Needed: the top member of a side frame that also holds a pallet guide. Eighty a year.

It runs between two posts, each 80 mm wide, whose facing sides are 1,600 mm apart. Its top is level with theirs. Two horizontal M24 rods carry the guide, and cross the member at right angles, 285 and 575 mm from the front post. Each rod passes through a steel sleeve of 35 mm outside diameter, which is welded into the member and takes the clamping force of the nuts.

A pallet leaning on the guide pushes sideways with up to its own weight, 690 N, shared by both rods. The frame is welded and coated as one, and used indoors.

The load is sideways, so the wider side of the section lies flat. I use 80 x 60 x 3 mm rectangular tube in S235. Its 80 mm width matches the posts, and its 60 mm height leaves 12.25 mm above and below each 35.5 mm sleeve hole.

Those holes go through both side walls, where sideways bending is highest. At the hole 575 mm from the front post the moment is 190 N m. Ignoring the sleeve, about 9.6 cm³ of section modulus remains there, which gives 20 MPa.

The tube is sawn square to 1,600 mm and drilled. As it is as wide as the posts, its side walls meet their rounded corners, across a gap that opens outward from about 1 to 6 mm at the front post and from 2 to 8 mm at the rear one. The weld fills that gap, so no end shaping is needed. The sleeve holes are 35.5 mm, as holes of 35 mm would leave the 35 mm sleeves no clearance through the two walls. A 5 mm vent in the underside, 90 mm from the rear end, lets gas out when the ends are welded shut. It is powder coated with the frame.

The model, in build123d:

```python
"""Top rail.

The origin is the middle of the tube; y runs from the front post, at y = -800, to the rear one, and z points up.
FRAME_Y, TOP_RAIL_Y and SIDE_GUIDE_Y are places along the whole machine.
"""

from build123d import *

X, Y, Z = Vector(1, 0, 0), Vector(0, 1, 0), Vector(0, 0, 1)
VENT_D = 5
VENT_FROM_END = 90
BAR_TUBE = (80, 60, 3)
FRAME_Y = (850, 2650)
POST_TUBE, UPPER_TUBE = (80, 120, 3), (80, 80, 4)
TOP_RAIL_Y = (FRAME_Y[0] + POST_TUBE[1], FRAME_Y[1] - UPPER_TUBE[1])
SIDE_GUIDE_Y = 1400
ROD_SLEEVE = (35, 5)
GUIDE_ROD_SPAN = 290


def middle(ends):
    return (ends[0] + ends[1]) / 2


def length(ends):
    return ends[1] - ends[0]


def pair(span, about=0):
    return (about - span / 2, about + span / 2)


def box_section(section, plane):
    """Cold-formed hollow section, its corners twice the wall."""
    w, h, wall = section
    with BuildSketch(plane) as sketch:
        RectangleRounded(w, h, 2 * wall)
        RectangleRounded(w - 2 * wall, h - 2 * wall, wall, mode=Mode.SUBTRACT)
    return sketch.sketch


def bosses(points, way, d, depth, mode=Mode.ADD):
    with Locations(*[Plane(origin=point, z_dir=way).location for point in points]):
        Cylinder(d / 2, depth, align=(Align.CENTER, Align.CENTER, Align.MIN), mode=mode)


def holes(points, way, d, depth):
    bosses(points, way, d, depth, Mode.SUBTRACT)


def pierce(points, way, d, reach=20):
    """Holes right through, from points on the middle plane."""
    holes([Vector(point) - way * reach for point in points], way, d, 2 * reach)


def closed_tube(section, plane, long):
    """A length that is welded shut, with its vent underneath, or at the back of a post."""
    side = Y if plane == Plane.XY else -Z
    extrude(box_section(section, plane), long / 2, both=True)
    holes([side * (section[1] / 2) - plane.z_dir * (long / 2 - VENT_FROM_END)], -side, VENT_D, section[2])


ends = TOP_RAIL_Y

with BuildPart() as rail:
    closed_tube(BAR_TUBE, Plane.XZ, length(ends))
    pierce([(0, y, 0) for y in pair(GUIDE_ROD_SPAN, SIDE_GUIDE_Y - middle(ends))], X, ROD_SLEEVE[0] + 0.5, BAR_TUBE[0])  # clearance for the sleeves

result = rail.part
```
